The slider carries a screw's pull to a finger's drive link. Datum: the link's pin, 2 mm, a coiled spring pin held in a fork with a 2.2 mm slot. Sizes in mm.

- The M3 screw runs parallel, 7 behind the pin. Its nut, 7.2 wide and 6 long, pushes down from a face 9.6 below the pin. A groove along the nut's front, 5.0 wide with its floor 3.8 behind the pin, leaves room for the slider.
- Channel: 7.4 wide, floor 10.5 behind the pin.
- Guide loop: opening 5.0 x 3.4, front face 2.15 before the pin, top edge 33.7 below it when the finger is straight. Stroke 15.2 downward.
- The nut carries a spring clip, 6.6 below the pin: two 0.8 wire legs, 4.2 apart inside, reaching to 2.4 behind the pin. They must push the slider up, let go near 20 N when the finger is struck, and snap in again under 100 N.

At rest the link pulls with 866 N along the screw and 197 N backward. 6,000 a year.

The pull and the nut's push lie 7 mm apart, so the slider wants to tip. A foot behind and a long tail below hold it. The foot's heel slides on the channel's floor and the tail in the loop, 23.5 mm apart when straight, where the tail bears with (866 × 7 + 197 × 10.2) / 23.5, about 340 N.

The tail fills the loop at 4.8 x 3.2 mm. Its root sees 340 × 20 / 8.2 mm³ = 830 MPa, so I use 420 stainless, hardened, with 1.5 mm blends at the foot. Tongue, foot, barb and tail in one piece suit metal injection moulding at this number; the holes are drilled and reamed before hardening.

The nut bears on a 2 mm land on the screw's axis, so it isn't tipped.

The barb stands 0.5 mm out at each side. Its 55° flank holds the clip until a blow spreads it, and a 25° lead-in lets it back with much less force.

CAD program (build123d, mm):

```python
"""Slider. The nut closes the finger by a land of the foot, on the screw's axis, and opens it by its clip under the barb.
A blow pulls the greased barb through the clip and folds the finger without harm to the screw; the next grip snaps it back in.
The foot's heel slides on the frame's floor and the tail in the frame's loop, 23.5 mm apart when the finger is straight and 8.3 when it is folded."""

import math
from build123d import *

PLAY = 0.1  # between the foot and each side of the channel
RUN = 0.05  # between the foot's heel and the channel's floor
LEAD_IN = 0.3  # chamfer at the mouth of a seat, and on what goes into a fork
SPRING_PIN_RUN = 2.2  # a spring pin opens up between the cheeks that grip it
SLIDER_Y = -8.5
SCREW_Y = -1.5
EYE_R = 2.1
CHANNEL_W = 7.4
FRAME_FLOOR = 2
FOOT_Z, FOOT_LAND, NUT_L, BAR_W = (-12.2, -9.6), 2, 6, 4.8  # from the slider's eye
BARB_H, BARB_TOOTH, BARB_CREST, BARB_RISE = 1.4, 0.5, 0.2, 0.45  # behind the slider's bar, and as wide; the last is its crest's height over the clip's middle
BARB_FLANK, BARB_LEAD_IN = 55, 25  # from the slider's way
TAIL_W, TAIL_T, TAIL_END = BAR_W, 3.2, -37.7  # the slider's tail, flush with its bar
FOOT_BLEND = 1.5  # the radius from the slider's foot into its bar and its tail
FOOT_HOLE = 3.4
CUT, KEEP = Mode.SUBTRACT, Mode.INTERSECT
X, Y, Z = Vector(1, 0, 0), Vector(0, 1, 0), Vector(0, 0, 1)


def belt(*spots):
    """The face inside a belt laid anticlockwise round circles (u, v, radius); no radius is a corner, a negative one a hollow."""
    spots = [(Vector(s[0], s[1]), s[2] if len(s) > 2 else 0) for s in spots]
    runs = []
    for (a, ra), (b, rb) in zip(spots, spots[1:] + spots[:1]):
        turn = math.atan2((b - a).Y, (b - a).X) + math.asin((ra - rb) / (b - a).length)
        right = Vector(math.sin(turn), -math.cos(turn))
        runs.append((a + right * ra, b + right * rb))
    edges = []
    for (p, q), (r, _) in zip(runs, runs[1:] + runs[:1]):
        edges.append(Edge.make_line(p, q))
        if (r - q).length > 1e-6:
            edges.append(Edge.make_tangent_arc(q, q - p, r))
    return Face(Wire(edges))


def oblong(u0, u1, v0, v1, r=0):
    return belt((u0 + r, v0 + r, r), (u1 - r, v0 + r, r), (u1 - r, v1 - r, r), (u0 + r, v1 - r, r))


def along_x(face, x0, x1):
    """A side profile (y, z), extruded."""
    return Solid.extrude(Plane.YZ.offset(x0) * face, X * (x1 - x0))


def along_y(face, y0, y1):
    """A front profile (x, z), extruded."""
    return Solid.extrude(Plane.XZ.offset(-y0) * face, Y * (y1 - y0))


def turned(*points):
    """A profile (diameter, z), revolved about z."""
    return Solid.revolve(Face(Wire.make_polygon([(d / 2, 0, z) for d, z in points])), 360, Axis.Z)


def hole(at, way, d, depth, sink=0, point=False):
    """Drills the piece in hand: from a point, with a 90 degree countersink and the drill's point if asked for."""
    mouth = [(sink, -1), (sink, 0), (d, (sink - d) / 2)] if sink else [(d, 0)]
    add(Plane(at, z_dir=way) * turned((0, mouth[0][1]), *mouth, (d, depth), (0, depth + 0.3 * d * point)), mode=CUT)


def cross_holes(d, *spots):
    for y, z in spots:
        hole((-20, y, z), X, d, 40)


def pointed(width, z0, z1):
    """A slab about x = 0 from z0 to z1, where it ends in a lead-in."""
    half, knee = width / 2, z1 + math.copysign(3 * LEAD_IN, z0 - z1)
    side = [(half + LEAD_IN, z0), (half + LEAD_IN, 2 * knee - z1), (half - 2 * LEAD_IN, 2 * z1 - knee)]
    return along_y(belt(*side, *((-x, z) for x, z in side[::-1])), -20, 20)


CLIP_Z = FOOT_Z[1] + NUT_L / 2


def barb():
    """A front profile with a tooth at each side: a steep flank that the clip pushes on, a crest, and a shallow lead-in."""
    crest, root, z = BAR_W / 2, BAR_W / 2 - BARB_TOOTH, CLIP_Z + BARB_RISE
    flank, lead_in = (BARB_TOOTH / math.tan(math.radians(angle)) for angle in (BARB_FLANK, BARB_LEAD_IN))
    side = [(root, z - flank), (crest, z), (crest, z + BARB_CREST), (root, z + BARB_CREST + lead_in)]
    return belt(*side, *((-x, z) for x, z in side[::-1]))


machined = True

(z0, z1), reach, heel, land = FOOT_Z, SCREW_Y - SLIDER_Y, FRAME_FLOOR - RUN - SLIDER_Y, FOOT_LAND / 2
foot = belt((EYE_R - 0.5, z0), (heel - 0.4, z0 + 0.4, 0.4), (heel - 0.4, z1 - 0.6, 0.4), (reach + land, z1), (reach - land, z1), (EYE_R - 0.5, z1 - 0.2))
with BuildPart() as slider:
    add(along_x(belt((-EYE_R, -4), (EYE_R, -4), (0, 0, EYE_R)), -1, 1))
    add(pointed(2, -5, EYE_R), mode=KEEP)
    with BuildSketch(Plane.YZ) as side:
        add([oblong(-EYE_R, EYE_R, z0, -2.5), oblong(-EYE_R, TAIL_T - EYE_R, TAIL_END, z1, 0.4), foot])
        fillet([side.vertices().sort_by_distance(corner)[0] for corner in ((EYE_R, z1), (TAIL_T - EYE_R, z0))], FOOT_BLEND)
    extrude(amount=BAR_W / 2, both=True)
    add(pointed(TAIL_W, 2 * EYE_R, TAIL_END), mode=KEEP)
    add(along_y(barb(), EYE_R, EYE_R + BARB_H))
    add(along_x(foot, PLAY - CHANNEL_W / 2, CHANNEL_W / 2 - PLAY))
    if machined:
        cross_holes(SPRING_PIN_RUN, (0, 0))
        hole((0, reach, z0), Z, FOOT_HOLE, z1 - z0)

result = slider.part
```
